This is the cylinder and frame of a small pneumatic gripper. Datum: centre of the base; z up, x across the width, y through the thickness.

- A 16 mm piston stops at z 10.5. Its seal, up to 16.8 mm over when unsqueezed on the piston, works between z 14 and 26 and enters from above.
- A cover seats at z 49. Its spigot, 16.96 mm down to z 37 and at most 15 mm from z 35.8 down, ends at z 33.9, with an O-ring 17.6 mm over at z 39.
- Four M2 screws at x ±12.9, y ±5.8 reach 4.5 mm in; a 2 mm dowel at (9.9, 4.2) reaches 3 mm.
- Host screws: M3 at x ±8 in the base, and in both broad faces at z 7.5, with 5 mm sleeves 1.3 mm deep. M2.5 screws also pass through.
- Two M3 air fittings on one narrow side, each with a pressed-in jet, 2 mm by 2.2 long under a 2.4 mm head, 0.8 high.
- Magnetic switches in both narrow sides: T-slot 5.3 mm at the mouth, 6.5 inside.
- 8 bar; at most 37 x 21 mm.
- 5,000 a year.

The switch slots run the full height, so an extruded section in 6063-T6 brings them at no machining; 5,000 a year carry the die. The piece is sawn, machined and hard anodised, which gives the seal a hard bore.

The host's threads stand under the bore's edge, so the bore is blind and cut from the top. At 19 mm thick, 1.5 mm of wall remains beside it.

From z 34 up, the bore widens to a 17 mm seat. The wall there is 1.0 mm, and hoop stress at 8 bar is about 0.8 x 17 / 2 = 7 MPa. The upper port, at z 35.3, opens into it, so the 16.8 mm seal passes the duct's edge unsqueezed. A 30 degree lead-in opens to 18 mm and gathers the 17.6 mm O-ring. The lower port, at z 12.3, enters under the seal's travel. Both lie 5.8 mm off the middle plane, clear of the switch slot. Behind each thread a 2 mm seat takes the jet.

CAD program (CadQuery, mm):

```python
"""Body."""

import math
import cadquery as cq

TAP_DRILL = {2: 1.6, 3: 2.5, 4: 3.3}
WIDTH, THICK, BODY_H = 33.4, 19, 49
SIDE_R, BODY_CORNER_R, BODY_EDGE = 55, 0.4, 0.15
SLOT_MOUTH, SLOT_W, SLOT_DEPTH, SLOT_LIP, SLOT_RAMP, SLOT_R, SLOT_EDGE_R = 5.3, 6.5, 5.1, 1.7, 0.6, 0.4, 0.2
BORE_D, BORE_FLOOR = 16, 10.5
MOUTH_D, MOUTH_Z, MOUTH_LEAD = 17, 34, 0.5
MOUNT_PITCH, MOUNT_Z, MOUNT_M, SEAT_D, SEAT_DEPTH = 16, 7.5, 3, 5, 1.3
CROSS_CORE_D, CROSS_THREAD, CROSS_LEAD, SEAT_EDGE = 2.55, 7.3, 0.2, 0.1
BASE_THREAD, SEAT_LEAD = 5.8, 0.2
PORT_M, PORT_Y, PORT_LOW, PORT_PITCH, THREAD_LEAD = 3, -5.8, 12.3, 23, 0.1
PORT_ZS = (PORT_LOW, PORT_LOW + PORT_PITCH)
FLAT_X, FLAT_H, FLAT_R = -16, 7, 0.2
PORT_THREAD, PORT_CORE, THROTTLE_SEAT, DUCT_D, DUCT_DEPTH = 4, 5.3, 8.3, 1.8, 12.2  # depths
THROTTLE_D = 2
SCREW_M = 2
SCREW_X = 12.9
SCREW_Y = 5.8
SCREW_THREAD = 5.3
SCREW_DRILL = 6.5
DOWEL_D = 2
DOWEL_L = 6
DOWEL_X = 9.9
DOWEL_Y = 4.2
DOWEL_HOLE_D = DOWEL_D + 0.02
DOWEL_CORE_D = 1.8
DOWEL_LEAD = 0.2


def side_x(y):
    """Half the width of the body at y."""
    return WIDTH / 2 - SIDE_R + math.sqrt(SIDE_R**2 - y**2)


def plan(corner_r):
    """The body's outline with its corners rounded, at full height."""
    x, y = side_x(THICK / 2), THICK / 2
    return (
        cq.Workplane("XY")
        .moveTo(x, -y)
        .threePointArc((WIDTH / 2, 0), (x, y))
        .lineTo(-x, y)
        .threePointArc((-WIDTH / 2, 0), (-x, -y))
        .close()
        .extrude(BODY_H)
        .edges("|Z")
        .fillet(corner_r)
    )


def body_section():
    """The outline with a slot in each side, at full height."""
    floor, lip = WIDTH / 2 - SLOT_DEPTH, WIDTH / 2 - SLOT_LIP
    flank = [(WIDTH, SLOT_MOUTH / 2), (lip, SLOT_MOUTH / 2), (lip - SLOT_RAMP, SLOT_W / 2), (floor, SLOT_W / 2)]
    slot = (
        cq.Workplane("XY")
        .polyline(flank + [(x, -y) for x, y in reversed(flank)])
        .close()
        .extrude(BODY_H)
    )
    return (
        plan(BODY_CORNER_R)
        .cut(slot)
        .cut(slot.mirror("YZ"))
        .edges("|Z")
        .filter(lambda e: abs(abs(e.Center().x) - floor) < 0.01)
        .fillet(SLOT_R)
        .edges("|Z")
        .filter(lambda e: abs(e.Center().x) > floor + 2 * SLOT_R and abs(e.Center().y) < SLOT_W)
        .fillet(SLOT_EDGE_R)
    )


body = plan(BODY_CORNER_R).faces(">Z").edges().chamfer(BODY_EDGE).intersect(body_section())

# Cylinder bore and the cover's seat, each with a lead-in for the seals
top = cq.Workplane("XY", origin=(0, 0, BODY_H))
body = (
    body.copyWorkplane(top)
    .pushPoints([(0, 0)])
    .cskHole(MOUTH_D, MOUTH_D + 2 * MOUTH_LEAD, 60, BODY_H - MOUTH_Z)
    .copyWorkplane(cq.Workplane("XY", origin=(0, 0, MOUTH_Z)))
    .pushPoints([(0, 0)])
    .cskHole(BORE_D, MOUTH_D, 60, MOUTH_Z - BORE_FLOOR)
    .copyWorkplane(top)
    .rarray(2 * SCREW_X, 2 * SCREW_Y, 2, 2)
    .cboreHole(TAP_DRILL[SCREW_M], SCREW_M, SCREW_THREAD, SCREW_DRILL)
    .copyWorkplane(top)
    .pushPoints([(DOWEL_X, DOWEL_Y)])
    .cskHole(DOWEL_HOLE_D, DOWEL_HOLE_D + 2 * DOWEL_LEAD, 90, DOWEL_L / 2)
    .copyWorkplane(top)
    .pushPoints([(DOWEL_X, DOWEL_Y)])
    .hole(DOWEL_CORE_D, DOWEL_L / 2 + 1)
)

# Cross holes and their seats, from both broad faces
mounts = [(-MOUNT_PITCH / 2, 0), (MOUNT_PITCH / 2, 0)]
for side in (-1, 1):
    face = cq.Workplane(cq.Plane((0, side * THICK / 2, MOUNT_Z), (1, 0, 0), (0, side, 0)))
    seat = face.workplane(offset=-SEAT_DEPTH)
    body = (
        body.copyWorkplane(face)
        .pushPoints(mounts)
        .cskHole(SEAT_D, SEAT_D + 2 * SEAT_EDGE, 90, SEAT_DEPTH)
        .copyWorkplane(seat)
        .pushPoints(mounts)
        .cskHole(MOUNT_M, MOUNT_M + 2 * CROSS_LEAD, 90, CROSS_THREAD - SEAT_DEPTH)
        .copyWorkplane(face)
        .pushPoints(mounts)
        .hole(CROSS_CORE_D, THICK / 2)
    )

# Base holes
base = cq.Workplane(cq.Plane((0, 0, 0), (1, 0, 0), (0, 0, -1)))
body = (
    body.copyWorkplane(base)
    .pushPoints(mounts)
    .cskHole(SEAT_D, SEAT_D + 2 * SEAT_LEAD, 90, SEAT_DEPTH)
    .copyWorkplane(base)
    .pushPoints(mounts)
    .cboreHole(TAP_DRILL[MOUNT_M], MOUNT_M, BASE_THREAD, MOUNT_Z)
)

# Port flats, ports and ducts
flats = (
    cq.Workplane("XZ")
    .pushPoints([(FLAT_X - FLAT_H / 2, z) for z in PORT_ZS])
    .rect(FLAT_H, FLAT_H)
    .extrude(THICK)
    .edges("|Y")
    .fillet(FLAT_R)
)
port_face = cq.Workplane(cq.Plane((FLAT_X, PORT_Y, 0), (0, 0, 1), (-1, 0, 0)))
ports = [(z, 0) for z in PORT_ZS]
body = (
    body.cut(flats)
    .copyWorkplane(port_face)
    .pushPoints(ports)
    .cskHole(PORT_M, PORT_M + 2 * THREAD_LEAD, 90, PORT_THREAD)
    .copyWorkplane(port_face)
    .pushPoints(ports)
    .hole(TAP_DRILL[PORT_M], PORT_CORE)
    .copyWorkplane(port_face)
    .pushPoints(ports)
    .cboreHole(DUCT_D, THROTTLE_D, THROTTLE_SEAT, DUCT_DEPTH)
)

result = body
```
